The rear of a robot joint holds a circuit board that needs a removable cover against dust and knocks. Heights count from the housing's rear wall, along the joint's axis. The housing is 116 mm in diameter and ends in a rim tilted by 15.4°, from 3 mm on one side to 35 mm on the other; a gasket on it is 1 mm thick when pressed. The board, 102 mm in diameter, has its top at 23.6 mm, and wires rise 13 mm above it. Four posts with M3 threads end at 35.6 mm, on a 94 mm circle, at 45° to the direction of the tilt. M3 x 8 sealing screws hold the cover down. It will be opened for service, and people may bump against it. We use 450 a year.

A thin, domed shell with a tilted edge would waste much material if milled, and 450 a year over several years can carry a simple mould. Polypropylene is tough in thin walls and takes knocks.

The mould parts along the tilted rim and opens along the axis. For that the side wall leans inward by nearly 4°, and the screw pockets are slightly conical. Walls are 2 mm, including the pocket floors, and about 1.4 mm round the pockets.

The pocket floors rest on the four posts, so the screws press plastic on metal and the posts set the gasket's squeeze. The screw heads lie sunk below the top, which stands at 43 mm. Inside, that leaves 17 mm above the board for the 13 mm of wires. At the board's height the inner radius is about 55 mm, some 4 mm clear of its edge. The upper edge has a 10 mm radius, and a low bead runs round the rim.

The model, in CadQuery:

```python
"""Large lid. Z runs along the joint's axis, and the housing's rear wall lies at z = 97."""

import cadquery as cq

CLEAR = {3: 3.4}  # ISO 273
PCB = 1.6
r, top, lid_low, lid_high, lid_edge = 58, 140, 100, 132, 10
post_r, lid_pocket = 47, 4
floor = 97
BOARD_POST, LID_POST, LID_WALL = 22, 12, 2
GASKET = 1

board_top = floor + BOARD_POST + PCB
lid_seat = board_top + LID_POST


def turn(profile):
    return cq.Workplane("XZ").polyline(profile).close().revolve(360, (0, 0, 0), (0, 1, 0))


def above_lid_plane(above):
    """Everything higher than the sloping joint face, raised by above."""
    rise = lid_high - lid_low
    plane = cq.Plane(origin=(0, 0, (lid_low + lid_high) / 2), xDir=(2 * r, 0, rise), normal=(-rise, 0, 2 * r))
    return cq.Workplane(plane).workplane(offset=above).rect(200, 200).extrude(100)


def lid_posts(z):
    return cq.Workplane("XY", origin=(0, 0, z)).polarArray(post_r, 45, 360, 4)


def lid_dome(inset):
    rim, high = r + 0.6 - inset, top - inset
    dome = turn([(0, lid_low - 5), (rim, lid_low - 5), (rim - r / 900 * (high - lid_low + 5), high), (0, high)])
    return dome.edges(">Z").fillet(lid_edge - inset)


def lid_outside():
    bead = turn([(0, lid_low - 5), (r + 1.2, lid_low - 5), (r + 0.4, top), (0, top)])  # the bead round the rim
    pockets = lid_posts(lid_seat + LID_WALL).eachpoint(cq.Solid.makeCone(lid_pocket, lid_pocket + 0.3, 12))
    return (
        bead.cut(above_lid_plane(GASKET + 2.5))
        .union(lid_dome(0))
        .intersect(above_lid_plane(GASKET))
        .cut(pockets)
    )


def lid_inside():
    posts = lid_posts(lid_seat).eachpoint(cq.Solid.makeCone(lid_pocket + 1.4, lid_pocket + 1.7, 12))
    holes = lid_posts(lid_seat).circle(CLEAR[3] / 2).extrude(LID_WALL, both=True)
    return lid_dome(LID_WALL).cut(posts).union(holes)


result = lid_outside().cut(lid_inside())
```
